Design the front wall of a grill cart's pedestal, which also stops the pedestal leaning when the head above pushes sideways with 85 N. Heights are from the seat it stands on, and depths from its front face. Two side panels meet it in a plane 47 mm back, their outer corners 194.5 mm from the centre line, with #10-24 screws 12 mm inside those corners at 45, 279 and 513 mm. Two 1/4-20 screws enter 8.2 mm brass inserts, flush with the seat, 115 mm either side of centre and 14 mm back. A thin heat shield rests its front corners in both joints at 488 mm, from 7.5 mm inside the corners inward. The head's floor lies at 560 mm. Under it a hose needs 120 x 60 mm at the centre, and wires need 1/2 in snap bushings at ±132.5 mm, 545 mm up. A 310 mm cylinder stands with its axis 160 mm back. Outdoor use; 4,000 a year.

The cylinder comes within 5 mm of the front face, so the wall has to be a thin flat sheet. I use 1.2 mm stainless 304, laser-cut and folded, which leaves 3.8 mm.

The cheeks run back at 15° from corners of 9 mm inner radius and end in 21 mm returns that lie on the side panels. As a shear wall, the panel puts 85 × 558 / 365 = 130 N along each seam, or 43 N a screw.

The returns are notched 12 mm high from 488 mm up, to hold the shield's corners. Two tabs 42 mm wide fold inward for the seat screws, with reliefs beside them so the wall does not tear. They are folded first, then the returns, then the round corners.

The hose opening is 133 x 69 mm and open at the top. Bare, its laser-cut edge can chafe through the gas hose as the cart rolls, so I cover both sides and the bottom with about 260 mm of push-on edge trim before the hose goes in. The trim is silicone, for the heat under the head; at 3 mm a side it still leaves 127 x 66 mm. The wire holes are 12.7 mm. The panel ends at 557.5 mm, just under the head.

The model, in OpenSCAD:

```openscad
// Front panel.

$fn = 96;

QUARTER_HOLE = 7.1;
TEN_HOLE = 5.3;
T = 1.2;  // sheet; the returns and tabs are bent to an inner radius of this thickness
FRONT_Y = -118;
SEAM_Y = -71;
SEAM_X = 194.5;
CHEEK_ANGLE = 15;
FRONT_CORNER_R = 9;
FRONT_H = 557.5;
// the cutout has room for 3 mm edge trim, which guards the hose
CUTOUT_W = 133;
CUTOUT_H = 69;
CUTOUT_R = 10;
// for a 1/2 in snap bushing
WIRE_D = 12.7;
WIRE_X = 132.5;
WIRE_Z = 545;
SEAM_W = 21;
SEAM_HOLE_IN = 12;
SEAM_HOLE_Z = [45, 279, 513];
TAB_X = 115;
TAB_W = 42;
FOOT_W = 28;
FOOT_HOLE_IN = 14;
RELIEF = 2;
CORNER_BREAK = 5;
SMALL_BREAK = 3;
SHIELD_T = 0.8;
SHIELD_Z = 494;
LIP_FROM = -52;
LIP_ANGLE = 14;
NOTCH_IN = 7.5;
NOTCH_H = 12;
NOTCH_Z = SHIELD_Z - SHIELD_T / cos(LIP_ANGLE) - (LIP_FROM - SEAM_Y + T) * tan(LIP_ANGLE);

depth = SEAM_Y - FRONT_Y;
front_x = SEAM_X - depth * tan(CHEEK_ANGLE);
high = 2 * T + 1.5;  // top of the foot's bend and of its window
eps = 0.01;

module rounded_rect(w, h, r) {
    offset(r = r) square([w - 2 * r, h - 2 * r], center = true);
}

// Waste outside a rounded top corner at the origin, with the sheet to its right.
module corner_waste(r) {
    difference() {
        translate([-eps, -r]) square([r + eps, r + eps]);
        translate([r, -r]) circle(r);
    }
}

// Cutter through a wall in the XZ plane that spans y to y + T.
module through_wall(y) {
    translate([0, y + T + eps, 0])
        rotate([90, 0, 0])
            linear_extrude(T + 2 * eps) children();
}

module outline(inset = 0) {
    front_r = FRONT_CORNER_R + T;
    seam_r = 2 * T;
    hull()
        for (s = [-1, 1]) {
            translate([s * (front_x - front_r * tan((90 - CHEEK_ANGLE) / 2)), front_r])
                circle(front_r - inset);
            translate([s * (SEAM_X - seam_r * tan((90 + CHEEK_ANGLE) / 2)), depth - seam_r])
                circle(seam_r - inset);
        }
}

// bent sheet, open between the seam flanges
module sheet() {
    linear_extrude(FRONT_H)
        difference() {
            outline();
            outline(T);
            translate([0, depth]) square([2 * (SEAM_X - SEAM_W), 4 * T], center = true);
        }
}

// Screw holes and the shield's notches in the seam flanges, and their top corners.
module seam_cuts() {
    hole_x = SEAM_X - SEAM_HOLE_IN;
    notch_x = SEAM_X - NOTCH_IN - SEAM_W / 2;
    through_wall(depth - T)
        for (m = [0, 1]) mirror([m, 0]) {
            for (z = SEAM_HOLE_Z)
                translate([hole_x, z]) circle(d = TEN_HOLE);
            translate([notch_x, NOTCH_Z + NOTCH_H / 2]) rounded_rect(SEAM_W, NOTCH_H, 1);
            translate([SEAM_X - SEAM_W, FRONT_H]) corner_waste(CORNER_BREAK);
        }
}

// Hose cutout with its top corners, wire holes and the windows that the feet leave.
module front_cuts() {
    through_wall(0) {
        translate([0, FRONT_H]) rounded_rect(CUTOUT_W, 2 * CUTOUT_H, CUTOUT_R);
        for (m = [0, 1]) mirror([m, 0]) {
            translate([CUTOUT_W / 2, FRONT_H]) corner_waste(SMALL_BREAK);
            translate([WIRE_X, WIRE_Z]) circle(d = WIRE_D);
            translate([TAB_X, 0]) rounded_rect(TAB_W + 2 * RELIEF, 2 * high, 0.9);
        }
    }
}

// A foot that is folded in from the front wall.
module foot() {
    step = 360 / $fn;
    intersection() {
        // bent section, run a little into the wall above the window
        rotate([90, 0, 90])
            linear_extrude(TAB_W + 2 * eps, center = true)
                polygon(concat(
                    [[0, high + eps]],
                    [for (a = [180 : step : 270]) 2 * T * [1 + cos(a), 1 + sin(a)]],
                    [[FOOT_W + eps, 0], [FOOT_W + eps, T]],
                    [for (a = [270 : -step : 180]) T * [2 + cos(a), 2 + sin(a)]],
                    [[T, high + eps]]
                ));
        // plan
        translate([0, 0, -eps])
            linear_extrude(high + 3 * eps)
                difference() {
                    hull() {
                        translate([-TAB_W / 2, -eps]) square([TAB_W, 1]);
                        for (s = [-1, 1])
                            translate([s * (TAB_W / 2 - CORNER_BREAK), FOOT_W - CORNER_BREAK])
                                circle(CORNER_BREAK);
                    }
                    // smaller than the insert, on which the foot bears
                    translate([0, FOOT_HOLE_IN]) circle(d = QUARTER_HOLE);
                }
    }
}

module panel() {
    difference() {
        sheet();
        front_cuts();
        seam_cuts();
    }
    for (x = [-TAB_X, TAB_X])
        translate([x, 0, 0]) foot();
}

panel();
```
